In each finger of a prosthetic hand, the drive's rod and a link are pinned across plastic segments that are open channels. The same pin serves both places.

1. The hole in the segment is 2.48 mm in diameter. It is open on one side only and 13.0 to 13.25 mm deep.
2. The channel between the cheeks is 9.4 mm wide. In it a rod or link with a 2.53 mm bore turns on the pin.
3. Worst load: 105 N from the rod, which is 5.9 mm wide.
4. The pin must stay put in use and not stand out of the segment.
5. A workshop has to get it out again from the open side without damage to the plastic.
6. Sweat and drips.
7. Eight in each hand, 400 a year.

A blind hole gives nothing to push against, so the pin has to be drawn. Its outer end has an M1.6 thread, 2.5 mm deep; a screw turned into it pulls the pin straight out.

The diameter is 2.5 mm, which turns freely in the 2.53 mm bore. In the 2.48 mm hole it is only 0.02 mm over size, and as the plastic creeps, a plain pin can work loose. So the outer 2 mm has a straight knurl, 2.65 mm across, which bites in the 2.3 mm cheek on the open side and stays clear of the channel. Taken as a point load in the middle of the 9.4 mm channel, 105 N bends the pin with at most 160 MPa. Stainless steel 303 bears that, resists sweat and turns easily from bar.

At 13 mm long, the pin fills the shallower hole and lies 0.25 mm under the surface in the deeper one. The inner end has a 0.3 mm chamfer to find the far cheek. The outer end stays square, since the thread already leaves only 0.45 mm of wall there.

The part in FreeCAD (millimetres):

```python
"""Cross pin."""

import math

import FreeCAD as App
import Part
from FreeCAD import Vector

LINK_PIN_D = 2.5
CROSS_PIN = (LINK_PIN_D, 13, 2)
SMALL_PULLER = (1.6, 0.35, 2.5)
PIN_EDGE = 0.3
KNURL_OVER = 0.15  # the knurl's diameter over the pin's


def make_pin(size, puller):
    """Stands on its outer end. size: diameter, length, and length of the knurl at the outer end."""
    pin = Part.makeCylinder(size[0] / 2, size[1])
    inner = [e for e in pin.Edges if abs(e.CenterOfMass.z - size[1]) < 1e-6]
    pin = pin.makeChamfer(PIN_EDGE, inner)

    # the straight knurl: the corners of four squares stand out as 16 ridges
    r = (size[0] + KNURL_OVER) / 2
    squares = []
    for k in range(4):
        angles = [math.radians(22.5 * k + 90 * i) for i in range(4)]
        points = [Vector(r * math.cos(a), r * math.sin(a), 0) for a in angles]
        square = Part.Face(Part.makePolygon(points + points[:1]))
        squares.append(square.extrude(Vector(0, 0, size[2])))
    pin = pin.multiFuse(squares).removeSplitter()

    d, pitch, depth = puller
    pin = pin.cut(Part.makeCylinder(d / 2, depth))
    pin = pin.cut(Part.makeCylinder((d - pitch) / 2, depth + 1))
    return pin


cross_pin = make_pin(CROSS_PIN, SMALL_PULLER)

result = cross_pin
Part.show(result)
```
